- A short socket that leads reference air from a drilled 316L body into a thin bent tube.
- Datum: the body's flat recess floor; rearward, out of the body, is positive.
- In the body: a seat 3.0 mm across and 2 mm deep, with a 1.5 mm air passage in its floor.
- Bent tube: 1.5 mm outside, 1.1 mm bore, nickel plated. It enters 3 mm deep from a mouth at +4 mm and is soft soldered. This socket must set the tube's height and accept 0.1 mm of sideways error.
- Room round the centre: 2.5 mm to a neighbouring seat.
- Leak limit 1e-6 mbar l/s at 68 kPa, with no seal that ages; -40 to +70 °C.
- 1,000 a year.

One end must be sealed to stainless steel for good, and the other must take soft solder. Nickel 200 does both: it is laser welded into the body, and solder wets it without plating.

The part is turned and drilled on the bar, 2.95 mm across for a slip fit in the seat. Its 6 mm length is 2 mm in the seat and 4 mm standing out.

The socket is 1.7 mm across, which gives the 1.5 mm tube 0.1 mm to either side. It is 3 mm deep and ends in a step down to a 1.2 mm bore. The tube lands on this step, so its height is set without a gauge, and the bore is still wider than the tube's own.

The wall is 0.6 mm round the solder and nearly 0.9 mm at the weld. Chamfers of 0.15 mm finish both ends.

The part in build123d (millimetres):

```python
"""Stub tube. z = 0 is the mouth for the bent tube and z runs into the body, against the brief's direction: the recess floor is at z = 4."""

from build123d import *

SLIP = 0.05  # play of a spigot in its seat
SEAM_EDGE = 0.15
TUBE_LAP = 3
STUB_D = 3
STUB_L = 6
STUB_SOCKET = 1.7
STUB_BORE = 1.2


def land(d, z0, z1, start=0, end=0):
    """A length of one diameter with its two chamfers; in a bore they are negative."""
    corners = [(d - 2 * start, z0), (d, z0 + abs(start)), (d, z1 - abs(end)), (d - 2 * end, z1)]
    return list(dict.fromkeys(corners))


STUB_OUT = land(STUB_D - SLIP, 0, STUB_L, SEAM_EDGE, SEAM_EDGE)
STUB_IN = land(STUB_SOCKET, 0, TUBE_LAP) + land(STUB_BORE, TUBE_LAP, STUB_L)


def half_section(outside, inside=None):
    """The sketch between two profiles, or between one and the axis."""
    corners = outside + (inside or land(0, outside[0][1], outside[-1][1]))[::-1]
    with BuildSketch(Plane.XZ) as sketch:
        Polygon(*[(d / 2, z) for d, z in corners], align=None)
    return sketch.sketch


outside = STUB_OUT
inside = STUB_IN
arc = 360

with BuildPart() as piece:
    revolve(half_section(outside, inside), revolution_arc=arc)

result = piece.part
```
